A toy animal for under-threes needs a round red nose that a child cannot pull off.

- It stands on the seam between chin and head; the seam plane is the datum. Head and chin are shaped round it, within a space 21.2 mm across, between the toy's two eyes, and 15 mm high.
- The chin, an ABS moulding, offers a hole on the nose's axis, 3.3 mm across at its mouth and 3.05 mm at its floor. Its mouth is on a boss 5.4 mm across that rises 1 mm above the datum, and it runs 13 mm deep.
- The chin's wall also touches the front of the nose's edge, on about 18 mm².
- Pull of 90 N in any direction to EN 71-1. If it came off it would be a choking hazard.
- No sharp edges; saliva and knocks.
- 200,000 a year.

The pull test sets the fixing, and the fixing sets the material: ABS, like the chin, so that solvent cement welds the two.

The nose is a hollow dome 21 mm across and 13.5 mm high with a 1.5 mm wall. A solid one would sink and cool slowly. A stem of 3 mm runs from the crown down through the middle and ends 6 mm below the seam. With the boss standing 1 mm proud, 7 mm of stem is bonded. 90 N over π × 3 × 7 = 66 mm² is 1.4 MPa in the joint, and over the stem's own 7 mm² it is 13 MPa, against about 40 MPa at yield.

That is for a pull straight up. Behind and at the sides the head backs the nose, but a pull forward would bend the stem: over the 11 mm between boss and crown, 90 × 11 / 2 = 495 N mm on a section modulus of 2.65 mm³ is 187 MPa, and it would break. So the front of the nose's edge is cemented to the chin's wall too. Those 18 mm² take the 90 N at 5 MPa in shear, and the nose's tilt presses that joint shut. A forward pull at mid-height then draws on the stem with about 90 × 7 / 10 = 63 N, less than the straight pull does.

Above the boss the stem thickens slightly toward the crown, for draft. Its end has a 0.3 mm chamfer to find the hole. The mould parts at the rim and is gated there at the back, where the head hides the mark.

The model, in FreeCAD:

```python
"""Nose."""

import FreeCAD as App
import Part
from FreeCAD import Vector
from math import copysign, cos, radians, sin, tan

WALL = 1.5
PIN_DRAFT = 0.6  # on bosses, ribs and cores
SHELL_LEAN = 0.04  # the share by which a shell narrows over its height, for draft at its rim
LEAD_IN = 0.3
SEAM = 44  # height of the seam between chin and head over the floor; the nose is drawn with the seam at z = 0
NOSE_R = 10.5
NOSE_H = 13.5
CAP_FULL = 2.2
STEM_D = 3
NOSE_STEM = 6
STEM_BOSS_TOP = SEAM + 1


def slope(degrees):
    return tan(radians(degrees))


def rod(x, y, d, z0, z1):
    """An upright cylinder."""
    return Part.makeCylinder(d / 2, abs(z1 - z0), Vector(x, y, min(z0, z1)))


def post(x, y, d, root, tip):
    """An upright boss or core pin, d across at its tip and drafted from there to its root."""
    length = abs(tip - root)
    return Part.makeCone(d / 2 + length * slope(PIN_DRAFT), d / 2, length, Vector(x, y, root), Vector(0, 0, tip - root))


def arch(full, steps, last, tuck=0):
    """Shares of width and height along a quarter section; full: 2 an ellipse, 3 nearly square."""
    turns = [radians((last + tuck) * k / steps - tuck) for k in range(steps + 1)]
    sizes = [(cos(t) ** full + abs(sin(t)) ** full) ** (-1 / full) for t in turns]
    lean = 0 if tuck else SHELL_LEAN
    return [(s * cos(t) * (1 - lean * s * sin(t)), s * sin(t)) for s, t in zip(sizes, turns)]


def cap(radius, height, inset=0):
    """A round dome on z = 0; an inset one runs past its base."""
    way, past = copysign(1, height), 1 if inset else 0
    radius, height = radius - inset, height - way * inset
    points = [Vector(wide * radius, 0, high * height) for wide, high in arch(CAP_FULL, 8, 90)]
    lean = SHELL_LEAN * radius / abs(height)
    curve = Part.BSplineCurve()
    curve.interpolate(Points=points, InitialTangent=Vector(-lean, 0, way), FinalTangent=Vector(-1, 0, 0))
    corners = [points[-1], Vector(0, 0, -way * past)]
    if past:
        corners.append(Vector(radius + lean * past, 0, -way * past))
    corners.append(points[0])
    profile = Part.Face(Part.Wire([curve.toShape()] + Part.makePolygon(corners).Edges))
    return profile.revolve(Vector(0, 0, 0), Vector(0, 0, 1), 360)


radius = NOSE_R
height = NOSE_H
stem = NOSE_STEM

part = cap(radius, height).cut(cap(radius, height, WALL))
part = part.fuse([
    post(0, 0, STEM_D, height - WALL / 2, STEM_BOSS_TOP - SEAM),
    rod(0, 0, STEM_D, -stem, STEM_BOSS_TOP - SEAM),
]).removeSplitter()
stem_end = [e for e in part.Edges if abs(e.CenterOfMass.z + stem) < 1e-4]
part = part.makeChamfer(LEAD_IN, stem_end)

result = part
Part.show(result)
```
